Design the lower front panel of a robot's battery drawer: black, close to the floor and often splashed. The drawer weighs 24 kg and is pulled out by hand, to the right.

Measured from the floor and the machine's centre, its steel front is a flat sheet at x = 281. It has M5 nuts at z = 275, y = −32 and 88. It also has two finger holes of 24 mm at z = 312, y = 11 and 45, and a lock with a 19 mm barrel at z = 246, y = 28, which is nutted to the steel. All of these must stay usable through your panel.

The gap in the robot's side runs from y = −78 to 134 and from z = 210 up. A silver panel begins above at z = 341. At y = 0 the side's surface lies at x = 291 at z = 215 and curves in to about 286.5 at z = 339. Lengthwise it is crowned to a radius of 4000 mm, so at y = 134 it lies 2.2 mm further in. Make 300 a year.

The pull and the lock both act on the steel behind, so this panel only has to cover, look right and survive kicks. I form it from 3 mm black ABS. Nothing is painted, so scratches near the floor show less.

It is 208 mm long and runs from z = 212 to 339, which gives a 2 mm seam all round. Its surface follows the robot's side.

The finger holes are 24 mm, in line with those in the steel, so two fingers hook behind the metal and not behind the plastic. The lock's hole is 19.5 mm. It leaves the barrel free, and no locking force reaches the skin.

Two dimples with flat floors at x = 284 reach back to the steel front. The M5 screws clamp there through 6 mm holes, with their heads below the surface. All holes are drilled in one jig after forming.

CAD program (CadQuery, mm):

```python
"""Battery apron."""

import math
import cadquery as cq

WALL = 3
SEAM = 1
SIDE_CROWN, END_CROWN, NOSE_R, TAIL_R = 4000, 2500, 130, 100
BASE = ((85, 288, -397, 427), (215, 291, -401, 428), (360, 285, -393, 426))
WAIST_Z = 340
COVER_HOLE = 6
LOCK_HOLE = 19.5
BATTERY_Y = 28
TRAY_X = (-200, 281)
HATCH_SEAT_X = TRAY_X[1] + WALL
DRAWER_LOCK_Z = 246
HATCH_HALF, HATCH_Z = 104, 212
HATCH_LOW = [(BATTERY_Y + y, 275) for y in (-60, 60)]
PULL_D, PULL_HOLES = 24, [(BATTERY_Y + y, 312) for y in (-17, 17)]


def plan(z, half, front, rear, inset=0):
    """The body's section: four crowned sides and four round corners, all tangent."""
    side, corners = cq.Vector(half - SIDE_CROWN, 0), []
    for tip, r in ((front, NOSE_R), (rear, TAIL_R)):
        way = math.copysign(1, tip)
        end = cq.Vector(0, tip - way * END_CROWN)
        span, u = (end - side).Length, (end - side).normalized()
        along = ((SIDE_CROWN - r) ** 2 - (END_CROWN - r) ** 2 + span**2) / (2 * span)
        centre = side + u * along + cq.Vector(-u.y, u.x) * (way * math.sqrt((SIDE_CROWN - r) ** 2 - along**2))
        a, b = (centre - end).normalized(), (centre - side).normalized()
        corners.append([centre + v * (r - inset) for v in (a, (a + b).normalized(), b)])
    right = [*corners[0], cq.Vector(half - inset, 0), *corners[1][::-1]]
    left = [cq.Vector(-p.x, p.y) for p in right[::-1]]
    ring = [*right, cq.Vector(0, rear - inset), *left, cq.Vector(0, front + inset), right[0]]
    ring = [cq.Vector(p.x, p.y, z) for p in ring]
    return cq.Wire.assembleEdges([cq.Edge.makeThreePointArc(*ring[k : k + 3]) for k in range(0, 16, 2)])


def apron_body(inset=0, floor=8):
    """The body with shallow cones with a flat floor, in which the screw heads lie."""
    body = cq.Workplane(obj=cq.Solid.makeLoft([plan(*row, inset) for row in BASE]))
    for y, z in HATCH_LOW:
        dimple = cq.Solid.makeCone(
            floor + inset / 5,
            floor + 30 + inset / 5,
            13,
            pnt=cq.Vector(HATCH_SEAT_X - inset, y, z),
            dir=cq.Vector(1, 0, 0),
        )
        body = body.cut(cq.Workplane(obj=dimple))
    return body


top = WAIST_Z - SEAM

# The wall of the body, as far as it lies in the hatch window
result = (
    cq.Workplane("YZ", origin=(200, 0, 0))
    .moveTo(BATTERY_Y, (HATCH_Z + top) / 2)
    .rect(2 * HATCH_HALF, top - HATCH_Z)
    .extrude(100)
    .intersect(apron_body())
    .cut(apron_body(WALL))
    .pushPoints(HATCH_LOW)
    .circle(COVER_HOLE / 2)
    .cutBlind(100)
    .pushPoints(PULL_HOLES)
    .circle(PULL_D / 2)
    .cutBlind(100)
    .pushPoints([(BATTERY_Y, DRAWER_LOCK_Z)])
    .circle(LOCK_HOLE / 2)
    .cutBlind(100)
)
```
